- An action camera is strapped to a moving tray under a drone. This piece sits on the camera's front and lets the strap hold it without covering the lens.
- Lens barrel: 22 mm across, standing out from the camera's flat front.
- Camera front: 59 × 41 mm.
- Strap: 20 mm wide, 1 mm thick, but 1.8 mm where the hook tape is welded on near the free end. It arrives from below and leaves above, in line with the lens. One end is joined on permanently; the other is threaded by the user.
- Pull: 20 N when someone tightens it hard.
- It must not reflect light into a wide-angle lens, or stand far enough forward to show in the picture.
- Weight is on the moving side, so keep it low.
- 3,000 a year.

What's needed is a thin, stiff, dark plate with three openings. Bare glass-epoxy sheet, routed by a board shop under a black mask, gives that with no tool and no separate painting. At 1.2 mm it stays well back from the front of the lens.

The lens hole is 23 mm, 0.5 mm clear all round the barrel. Above and below it are slots of 22 × 2 mm, which pass the strap with 1 mm to spare each way. The welded joint near its free end, 1.8 mm thick, has only 0.2 mm to spare in the slot's 2 mm.

The strap pulls on the 2 mm bar outside each slot. Where the user threads it through and pulls it back, both runs load the bar, with up to 2 × 20 = 40 N. Taken as a beam fixed at both ends, 40 × 22 / 12 = 73 N·mm on a section of 0.8 mm³ gives 92 MPa, far below what glass-epoxy bears. The web between slot and lens hole is 1.5 mm at its narrowest, but the strap doesn't pull on it.

Overall it is 31 × 34 mm with the corners stepped in, and outside corners are rounded to 1 mm.

The part in build123d (millimetres):

```python
"""Lens retainer. Takes the camera's lens; the strap is welded round one end bar and drawn through the other slot."""

from build123d import *

RETAINER_L, RETAINER_W, RETAINER_T, RETAINER_EAR, LENS_D = 34, 31, 1.2, (26, 26), 23
RETAINER_SLOT, RETAINER_SLOT_AT, RETAINER_R = (22, 2), 14, 1

with BuildPart() as retainer:
    with BuildSketch() as plan:
        Rectangle(RETAINER_W, RETAINER_EAR[1])
        Rectangle(RETAINER_EAR[0], RETAINER_L)
        fillet(plan.vertices(), RETAINER_R)
        with GridLocations(0, 2 * RETAINER_SLOT_AT, 1, 2):
            SlotOverall(*RETAINER_SLOT, mode=Mode.SUBTRACT)
    extrude(amount=RETAINER_T)
    Hole(LENS_D / 2)

result = retainer.part
```
